The drive of a powered ankle swings on two trunnions, each in a ball bearing. The part holds a bearing's inner ring on its trunnion, and so keeps the drive centred sideways.

- Bearing: 15 mm bore; inner ring 20 mm outside.
- The trunnion ends 0.3 mm inside the ring's outer face. It has an M12 × 1 thread, 8 mm deep.
- The ring must be clamped; the outer ring and seal must stay free.
- Motion: the drive swings about 5° with every step. The bearing takes its half of the 4 kN thrust radially, which does not load this part.
- It is on the outside of the leg, under clothing, so it should stand out no more than 3 mm.
- It must come off for service with a simple tool.
- 120 a year, two per prosthesis.

Only clamping force and small side loads reach this piece, so light 7075 aluminium is enough, and the round shape is turned from bar.

The head is 20 mm across, the same as the inner ring, so it covers the ring and stops short of the seal. Because the trunnion ends 0.3 mm below the ring's face, the head meets the ring first and clamps it. The head is 1.6 mm thick, with a slot 1.5 wide and 1 deep for a flat blade.

The stub is 6.5 mm long. Its first 1.5 mm is a relief, so the thread does not bind under the head, and the other 5 mm carry five turns of M12 × 1. The tip stops short of the end of the 8 mm thread. Threadlocker, of a grade that hand tools can undo, keeps the cap from working loose as the drive swings. An 8 mm bore from the tip takes out weight and leaves a 2 mm wall, thread included.

The model, in CadQuery:

```python
"""Trunnion cap."""

import cadquery as cq

THREAD_RELIEF, THREAD_DEPTH = 1.5, 0.7  # the relief's width, and its depth in pitches
TRUNNION_THREAD = (12, 1, 8)
TRUNNION_HEAD = (20, 1.6)
TRUNNION_SLOT = (1.5, 1)
CAP_STUB, CAP_WALL = 6.5, 2  # five turns of fine thread, as on a bearing's lock nut


def section_of(corners):
    """A half section, (radius, height), ready to revolve about Z."""
    return cq.Workplane("XZ").polyline(corners).close()


def cap_section(size, screw):
    """A flat head on a stub of fine thread, which clamps a bearing's inner ring."""
    (head, thick), (thread, pitch, _) = size, screw
    root, relief = thread / 2 - THREAD_DEPTH * pitch, THREAD_RELIEF
    return section_of([
        (0, -CAP_STUB), (root, -CAP_STUB), (thread / 2, THREAD_DEPTH * pitch - CAP_STUB), (thread / 2, -relief), (root, -relief), (root, 0),
        (head / 2, 0), (head / 2, thick - 0.5), (head / 2 - 0.5, thick), (0, thick)])


def cap_hollow(screw):
    return (
        cq.Workplane("XY", origin=(0, 0, -THREAD_RELIEF))
        .circle(screw[0] / 2 - CAP_WALL)
        .extrude(-CAP_STUB)
    )


head, thick = TRUNNION_HEAD
slot_width, slot_depth = TRUNNION_SLOT
slot = (
    cq.Workplane("XY", origin=(0, 0, thick))
    .rect(2 * head, slot_width)
    .extrude(-slot_depth)
)

result = (
    cap_section(TRUNNION_HEAD, TRUNNION_THREAD)
    .revolve(360, (0, 0, 0), (0, 1, 0))
    .cut(cap_hollow(TRUNNION_THREAD))
    .cut(slot)
)
```
